The upper frame of a dicing saw has four uprights of rectangular steel tube, 25.4 × 50.8, joined across by ties at two levels. The gap between the uprights is 549.2. The lower pair of ties carries a computer shelf and the upper pair the roof, each held from above by M4 screws at −230, 0 and +230 from mid-span. On the lower front tie a plate with water controllers also hangs on the rear face, by M4 screws at −210 and −100, 25.4 below the top. That tie has the most to carry, about 100 N. The space is dry, and 800 ties are needed a year.

With 100 N at mid-span the bending moment is only 100 × 549 / 4 = 13.7 N·m, so the frame's own tube will do: S235, 25.4 wide, 50.8 high, with a wall of 2. Upright, it sees about 4 MPa, even at a screw hole. It is sawn square to 549.2 and welded between the uprights.

A wall of 2 holds fewer than three turns of an M4 thread. The holes are therefore 6 wide and take rivet nuts: three in the top and two in the rear face. Only one tie needs the two rear holes, but drilling all four alike leaves one piece to make and none to mix up. Powder coating follows welding.

CAD program (CadQuery, mm):

```python
"""Cross tie."""

import cadquery as cq

PLATE = 2.28
TUBE = 50.8
SLIM, SLIM_WALL, SLIM_CORNER = 25.4, 2, 3
FRAME_X = 300
PITCH = {4: 0.7}
RIVET_NUT_D = {4: 6}

SCREW_D, SCREW_LENGTH = 4, 12
WATER_PLATE_SCREWS = [(x, 0) for x in (-210, -100)]
SHELF_SCREWS = [(x, 0) for x in (-230, 0, 230)]


def box_tube(width, height, length):
    wall, corner = SLIM_WALL, SLIM_CORNER
    outer = cq.Workplane("XY").box(length, width, height).edges("|X").fillet(corner)
    inner = (
        cq.Workplane("XY")
        .box(length, width - 2 * wall, height - 2 * wall)
        .edges("|X")
        .fillet(corner - wall)
    )
    return outer.cut(inner)


def tap(plane, seat, places):
    """Plain holes for the screws' nuts."""
    depth = SCREW_LENGTH + 3 * PITCH[SCREW_D] - PLATE
    way = -1 if plane == "XY" else 1  # into the tube
    return (
        cq.Workplane(plane, origin=seat)
        .pushPoints(places)
        .circle(RIVET_NUT_D[SCREW_D] / 2)
        .extrude(way * depth)
    )


result = (
    box_tube(SLIM, TUBE, 2 * (FRAME_X - SLIM))
    .cut(tap("XY", (0, 0, TUBE / 2), SHELF_SCREWS))
    .cut(tap("XZ", (0, SLIM / 2, 0), WATER_PLATE_SCREWS))
)
```
